This is the front of a waiter robot's torso: the part that guests see first, with a touchscreen in it. It carries no load except hands.

Datum: floor under the drive axle; y rearward, z up.
- Back shell: meets it on a plane through y = 25, z = 770 that leans back 10°.
- Touchscreen: upright, 174 x 136 mm, glass at y = -111.3, centre z = 1012, sealed by foam squeezed to 2.7 mm. The middle 120 x 100 mm must show.
- Lower body: its rim, at z = 806 and y = -112 in front, tucks inside.
- Shoulder covers: start at x = ±145.6 on flat faces; arms pass through round y = 50, z = 1100.
- Collar: lies on a plane through y = -8, z = 1215, rising 33° rearward; neck and cables pass through an opening at least 140 mm wide.
- Painted finish, wiped daily; 200 a year.

A smooth shell of this size at 200 a year is work for vacuum forming. A hollow tool shapes the outside, which is the face that shows. ABS sheet of 6 mm draws down to a wall of about 3 mm, is routed and then painted.

The seam with the back shell lies on the torso's widest line, so the chest leaves its tool straight backward. The torso leans but the screen is upright, so the screen sits in a bevelled well about 20 mm deep. Its flat floor presses on the foam, and the window is about 149 x 119 mm. The lip of the well and the edge of the neckline are rounded to 10 mm.

The sides are cut flat at x = ±145, with openings under the shoulder covers for the arms. The sloping top has an opening 160 mm wide for the neck. A groove 0.7 mm deep runs down each side of the breast.

The part in CadQuery (millimetres):

```python
"""Chest. Its origin lies at y = 25, z = 770 of the brief's datum, and its y and z axes lean back 10 degrees with the torso."""

import math
import cadquery as cq

SIDES = (1, -1)  # left, right
FORMED_WALL = 3
SEAM = 0.6
DRAFT = 1
LEAN = 10
TORSO_AT = cq.Location((0, 25, 770), (1, 0, 0), -LEAN)
# A row is (z, middle x, half width, front y, back y, fullness in front, fullness behind).
TORSO = (
    (-40, 0, 134, -138, 111, 5, 3.4),
    (0, 0, 131, -145, 108, 5, 3.3),
    (63, 0, 128, -158, 105, 5, 3),
    (141, 0, 132, -183, 99, 6, 3),
    (219, 0, 142, -203, 90, 6, 3),
    (287, 0, 150, -215, 82, 6, 3),
    (322, 0, 151, -218, 77, 5.4, 3),
    (350, 0, 151, -212, 73, 5, 3),
    (400, 0, 147, -164, 64, 5, 3),
    (453, 0, 139, -108, 52, 5, 3),
    (497, 0, 123, -60, 37, 4.4, 2.8),
    (520, 0, 98, -34, 25, 3.4, 2.5),
    (533, 0, 60, -16, 13, 2.5, 2.2),
    (539, 0, 16, -4, 4, 2, 2))
TORSO_FLANK = 2.2  # fullness of the sides: 2 is an ellipse
TORSO_SECTIONS = 52
FLANK_X = 145  # the flanks are flat here, and open, under the shoulder trims
FLANK_OPENING = ((0, 256), (17, 272), (23, 322), (18, 371), (8, 394), (-14, 396), (-58, 373), (-79, 330), (-68, 284), (-30, 263))
CHEST_SEAM, CHEST_SEAM_R, CHEST_SEAM_DEPTH = ((-50, 460), (-124, 345), (-160, 266), (-152, 178), (-116, 78), (-95, 10)), 2, 0.7  # down each side of the breastplate
CHEST_BLEND = 10  # round the yoke and the screen's well
SCREEN_Y, SCREEN_Z = -117, 1012
SCREEN_WINDOW = ((0, 60), (40, 60), (66, 59), (75, 52), (76, 35), (75, -5), (72, -38), (64, -54), (40, -60), (0, -62))
SCREEN_RECESS = ((0, 92), (46, 91), (78, 86), (94, 70), (96, 42), (94, -8), (90, -50), (78, -80), (46, -93), (0, -96))
RECESS_DEPTH = 20
NECK_SLOPE = 33
YOKE_AT = cq.Location((0, -8, 1215), (1, 0, 0), NECK_SLOPE)
NECK_OPENING = (80, 68, 432)  # half width, half height and middle, seen along the chest's draw
RING_POINTS = 40


def running(steps):
    """The running total of the steps, from 0."""
    totals = [0]
    for step in steps:
        totals.append(totals[-1] + step)
    return totals


def eased(rows, count):
    """Rows at even steps, on curves through the given ones that never overshoot them."""
    steps = [math.hypot(b[0] - a[0], max(abs(v - u) for u, v in zip(a[1:5], b[1:5]))) for a, b in zip(rows, rows[1:])]
    rates = [[(v - u) / h for u, v in zip(a, b)] for a, b, h in zip(rows, rows[1:], steps)]
    slopes = [rates[0], *([2 * p * q / (p + q) if p * q > 0 else 0 for p, q in zip(a, b)] for a, b in zip(rates, rates[1:])), rates[-1]]
    run, out = running(steps), []
    for i in range(count):
        s = run[-1] * i / (count - 1)
        k = min(sum(r <= s for r in run), len(steps)) - 1
        h, t = steps[k], (s - run[k]) / steps[k]
        out.append([(1 + 2 * t) * (1 - t) ** 2 * a + t * (1 - t) ** 2 * h * p + t * t * (3 - 2 * t) * b + t * t * (t - 1) * h * q
                    for a, b, p, q in zip(rows[k], rows[k + 1], slopes[k], slopes[k + 1])])
    return out


def row_points(row):
    """Points round one row: the back half, then the front half."""
    z, middle, half, front, back, full_front, full_back = row
    points = []
    for way, depth, full in ((1, back, full_back), (-1, front, full_front)):
        turns = [k * math.pi / 400 for k in range(401)]
        fine = [(math.copysign(abs(math.cos(t)) ** (2 / full), math.cos(t)), abs(math.sin(t)) ** (2 / TORSO_FLANK)) for t in turns]
        run = running(math.dist(a, b) for a, b in zip(fine, fine[1:]))
        for k in range(RING_POINTS // 2):
            s = run[-1] * 2 * k / RING_POINTS
            i = sum(r <= s for r in run) - 1
            u, v = (a + (b - a) * (s - run[i]) / (run[i + 1] - run[i]) for a, b in zip(fine[i], fine[i + 1]))
            lean = math.tan(math.radians(2 * DRAFT)) * abs(depth) * v * (1 - v) ** 3  # draft beside the parting
            points.append(cq.Vector(middle + way * (half - lean) * u, depth * v, z))
    return points


def ring(points):
    """A closed spline through points at even steps."""
    return cq.Wire.assembleEdges([cq.Edge.makeSpline(points, periodic=True, parameters=list(range(len(points) + 1)))])


def off_face(face, u, v, distance):
    """The point at `distance` outside a face, with u and v from 0 to 1 across it."""
    u0, u1, v0, v1 = face._uvBounds()
    normal, point = face.normalAt(u0 + u * (u1 - u0), v0 + v * (v1 - v0))
    return point + normal * distance


torso = cq.Solid.makeLoft([ring(row_points(row)) for row in eased(TORSO, TORSO_SECTIONS)])
torso_surface = max(torso.Faces(), key=lambda face: face.Area())


def skin(depth=0):
    """The torso as a solid, or what lies `depth` under its surface."""
    if not depth:
        return torso
    rings = []
    for j in range(TORSO_SECTIONS):
        points = [off_face(torso_surface, i / RING_POINTS, j / (TORSO_SECTIONS - 1), -depth) for i in range(RING_POINTS)]
        if j in (0, TORSO_SECTIONS - 1):
            level = sum(p.z for p in points) / RING_POINTS
            points = [cq.Vector(p.x, p.y, level) for p in points]
        rings.append(ring(points))
    return cq.Solid.makeLoft(rings)


def on_skin(start, side, proud):
    """The point that stands `proud` of the torso where a sideways ray from inside leaves it."""
    ray = cq.Edge.makeLine(start, start + cq.Vector(side * 400, 0, 0))
    point = max(ray.intersect(torso).Vertices(), key=lambda vertex: side * vertex.X).Center()
    return point + torso_surface.normalAt(point) * proud


def mirrored_outline(half, plane, grow=0, steps_of=None):
    """A closed curve through points that run down one side from the top, and their mirror images."""
    both = lambda side: [cq.Vector(x, y, 0) for x, y in side] + [cq.Vector(-x, y, 0) for x, y in side[-2:0:-1]]
    points, spacing = both(half), both(steps_of or half)
    steps = [(b - a).Length for a, b in zip(spacing, spacing[1:] + spacing[:1])]
    chords = [(b - a) / step for a, b, step in zip(points, points[1:] + points[:1], steps)]
    ways = chords
    for _ in range(20):  # tangents that leave the curvature unbroken
        ways = [((chords[k - 1] * 3 - ways[k - 1]) * steps[k] + (chords[k] * 3 - ways[k + 1 - len(ways)]) * steps[k - 1]) / (2 * steps[k - 1] + 2 * steps[k]) for k in range(len(ways))]
    curve = cq.Edge.makeSpline(points, ways, periodic=True, parameters=running(steps), scale=False)
    if grow:
        curve = cq.Edge.makeSpline([curve.positionAt(k / 60) + cq.Vector(0, 0, grow).cross(curve.tangentAt(k / 60)) for k in range(60)], periodic=True)
    return cq.Wire.assembleEdges([curve]).moved(cq.Location(plane))


def zone(x=(-900, 900), y=(-900, 900), z=(-900, 1900)):
    return cq.Solid.makeBox(abs(x[1] - x[0]), abs(y[1] - y[0]), abs(z[1] - z[0]), cq.Vector(min(x), min(y), min(z)))


def in_torso(shape):
    return shape.moved(TORSO_AT.inverse)


def screen_recess(wall=0):
    """The bevelled well round the screen, or the bulge that it makes inside."""
    floor = mirrored_outline(SCREEN_WINDOW, cq.Plane((0, SCREEN_Y, SCREEN_Z), (1, 0, 0), (0, -1, 0)))
    mouth = mirrored_outline(SCREEN_RECESS, cq.Plane((0, SCREEN_Y - RECESS_DEPTH, SCREEN_Z), (1, 0, 0), (0, -1, 0)), steps_of=SCREEN_WINDOW)
    bevel = [face for face in cq.Solid.makeLoft([floor, mouth], True).Faces() if face.geomType() != "PLANE"][0]
    deep, proud = [], []
    for k in range(72):
        foot, lip = (off_face(bevel, k / 72, v, wall) for v in (0, 1))
        at = lambda y: foot + (lip - foot) * ((y - foot.y) / (lip.y - foot.y))
        deep.append(at(SCREEN_Y + wall))
        proud.append(at(SCREEN_Y - RECESS_DEPTH - 3))
    return in_torso(cq.Solid.makeLoft([ring(deep), ring(proud)], True))


def chest_body(wall=0):
    return (
        cq.Workplane(obj=skin(wall))
        .cut(cq.Workplane(obj=in_torso(zone(z=(-wall, 200)).moved(YOKE_AT))))
        .cut(cq.Workplane(obj=screen_recess(wall)))
    )


def edges_by_distance(body, vertex):
    return sorted(body.edges().vals(), key=lambda edge: edge.distance(vertex))


def blended(chest, walls):
    """Rounds the edge of the yoke and the lip of the screen's well, on the faces that lie so deep under the skin."""
    yoke = in_torso(cq.Vertex.makeVertex(FLANK_X, 0, 0).moved(YOKE_AT))
    lip = in_torso(cq.Vertex.makeVertex(FLANK_X, SCREEN_Y - 4 * RECESS_DEPTH, SCREEN_Z))
    body = chest
    for wall, *edges in zip(walls, edges_by_distance(chest, yoke), edges_by_distance(chest, lip)):
        middles = [cq.Vertex.makeVertex(*edge.positionAt(0.5).toTuple()) for edge in edges]
        body = body.newObject([edges_by_distance(body, middle)[0] for middle in middles]).fillet(CHEST_BLEND - wall)
    return body


def torso_height(y, z):
    """Where a point of the robot lies along the torso's leaning axis."""
    return (TORSO_AT.inverse * cq.Location((0, y, z))).toTuple()[0][2]


def screen_opening():
    window = [(x, torso_height(SCREEN_Y, SCREEN_Z + z)) for x, z in SCREEN_WINDOW]
    outline = mirrored_outline(window, cq.Plane.named("XZ"), grow=-1.5)
    return cq.Workplane(obj=cq.Solid.extrudeLinear(outline, [], cq.Vector(0, -400, 0)))


def neck_opening():
    half_width, half_height, middle = NECK_OPENING
    return cq.Workplane("XZ").center(0, middle).slot2D(2 * half_width, 2 * half_height).extrude(400)


def flank_opening():
    return cq.Workplane("YZ").spline(FLANK_OPENING, periodic=True, makeWire=True).extrude(FLANK_X + 1, both=True)


def chest_seam(side):
    """The line that the middle of the groove's round follows."""
    profile = cq.Edge.makeSpline([cq.Vector(0, y, z) for y, z in CHEST_SEAM])
    return cq.Edge.makeSpline([on_skin(profile.positionAt(k / 16), side, CHEST_SEAM_R - CHEST_SEAM_DEPTH) for k in range(17)])


def chest_groove(side):
    path = chest_seam(side)
    circle = cq.Wire.makeCircle(CHEST_SEAM_R, cq.Vector(0, 0, 0), cq.Vector(0, 0, 1))
    sections = []
    for k in range(49):
        along = path.tangentAt(k / 48)
        section = cq.Plane(path.positionAt(k / 48), along.cross(cq.Vector(side, 0, 0)).cross(along), along)
        sections.append(circle.moved(cq.Location(section)))
    return cq.Workplane(obj=cq.Solid.makeLoft(sections))


wall = blended(chest_body().cut(chest_body(FORMED_WALL)), (0, FORMED_WALL))

panel = wall.intersect(cq.Workplane(obj=zone((-FLANK_X, FLANK_X), (-SEAM / 2, -400), (0, 600))))
for side in SIDES:
    panel = panel.cut(chest_groove(side))
panel = panel.cut(flank_opening()).cut(screen_opening()).cut(neck_opening())

result = panel
```
